- Stops the water tank in a toy's head. It is fixed to a small rigid lid, and a child pulls both out together to fill the tank.
- Heights from the top of the tank's neck.
- Neck: 7 mm bore, about 20 mm deep, with a flared edge at the top.
- The lid's spigot, 3.8 mm across, reaches down into the plug. Its barb is 5.4 mm wide from -4 to -4.4, then tapers to the end at -5.5. Leave 0.6 mm under that end for a moulding mark.
- Above the neck, a funnel widens from 7.8 mm and ends at +1.6; the plug may rise that far.
- No leak when the toy lies on its side, yet less than 10 N to pull out.
- Tap water, room temperature; 100,000 a year.

Sealing tightly and pulling easily work against each other. A plug that fills the bore over its whole length would seal, but it would drag all the way out. So the body is 6.6 mm across and clears the bore, and one narrow bead of 7.4 mm, 2 mm down, does the sealing. It is squeezed by 0.2 mm a side. The pull is to be tested against the 10 N.

Silicone suits drinking water and stays elastic. It is pressed in a mould, and it stretches enough to come off the core that forms the undercut inside.

That undercut matches the lid's barb: a 3.8 mm bore that opens to 5.4 mm below -4. The plug therefore follows the lid out and does not stay in the neck. The bore's floor lies 0.6 mm under the spigot and is 0.9 mm thick. A chamfered lower end finds the neck.

The model, in CadQuery:

```python
"""Filler plug."""

import cadquery as cq

GATE_ROOM = 0.6  # depth of the pocket that takes the vestige of a neighbour's gate
FUNNEL_HIGH = 1.6

PLUG_SPIGOT, BARB_D, BARB_AT, BARB_L = 3.8, 5.4, 4, 1.5  # the lid's barb draws the plug out with the lid
PLUG_D, BEAD_D, BEAD_AT = 6.6, 7.4, 2

r, bead, bore, floor = PLUG_D / 2, BEAD_D / 2, PLUG_SPIGOT / 2, -BARB_AT - BARB_L - GATE_ROOM
outside = [(0, -7), (r - 0.8, -7), (r, -6), (r, -BEAD_AT - 0.8), (bead, -BEAD_AT - 0.2), (bead, -BEAD_AT + 0.2), (r, -BEAD_AT + 0.8), (r, FUNNEL_HIGH)]
inside = [(bore, FUNNEL_HIGH), (bore, -BARB_AT), (BARB_D / 2, -BARB_AT), (BARB_D / 2, -BARB_AT - 0.5), (bore, floor), (0, floor)]

plug = cq.Workplane("XZ").polyline(outside + inside).close().revolve(360, (0, 0), (0, 1))

result = plug
```
